A drive pinion sits on a 25 mm gearbox shaft and must be held endways. The same part serves all three axes of the machine, 120 a year.

The pinion's bore has a keyway that reaches 15.8 mm from the centre. The shaft stops 1 mm inside the pinion's end face and has an M8 thread in its end. On its other side the pinion rests on a spacer against the shaft's shoulder, so your part has to clamp the stack and also keep the key from working out.

The teeth are helical and push along the shaft with up to 3 kN, in both directions. From the pinion's end face to the beam below there are only 12 mm, and the pinion runs along that beam, so nothing may touch. On the Y axis it also passes over sensor flags that stand 5 mm high on the beam, and on the Z axis a sheet metal hood lies 7.5 mm from its end face.

Clearance rules out an ordinary screw head. A 5 mm washer under an 8 mm high M8 cap head would need 13 mm, and over the flags there are 7. So the screw is countersunk and ends flush, which leaves 2 mm free over the flags, 2.5 mm at the hood and 7 mm over the bare beam.

The washer is 38 mm across and 5 mm thick. It covers the keyway by about 3 mm, so the key can't leave. Since the shaft ends 1 mm short, the washer bears only on the pinion, on a ring from 25 to 37 mm diameter. Tightened to a preload of about 15 kN, the screw presses that ring with about 26 MPa, and the teeth's 3 kN add at most 5. The 90 degree countersink opens to 17.9 mm and uses nearly the whole thickness, leaving a short 9 mm bore.

I turn it from C45 bar: bore, countersink and outer face come from one clamping. After parting off, that face is seated flat in soft jaws and the back, which bears on the pinion, is faced to thickness, so the screw seats square. Both rims have 0.5 mm chamfers, and it is blackened.

The part in CadQuery (millimetres):

```python
"""Pinion washer. The face on z = 0 bears on the pinion; the countersink opens upward here, and faces the beam once fitted."""

import cadquery as cq

WASHER_OUTER = 38
WASHER_THICK = 5
CLEAR = {4: 4.5, 5: 5.5, 6: 6.6, 8: 9, 10: 11, 12: 13.5, 16: 17.5}
SUNK_HEAD, LEAD_IN = 2.24, 0.5  # ISO 10642 head, in diameters; chamfer at both rims


def make_pinion_washer():
    return (
        cq.Workplane("XY")
        .circle(WASHER_OUTER / 2)
        .extrude(WASHER_THICK)
        .edges("%CIRCLE")
        .chamfer(LEAD_IN)
        .faces(">Z")
        .workplane(origin=(0, 0, WASHER_THICK))
        .cskHole(CLEAR[8], SUNK_HEAD * 8, 90)
    )


result = make_pinion_washer()
```
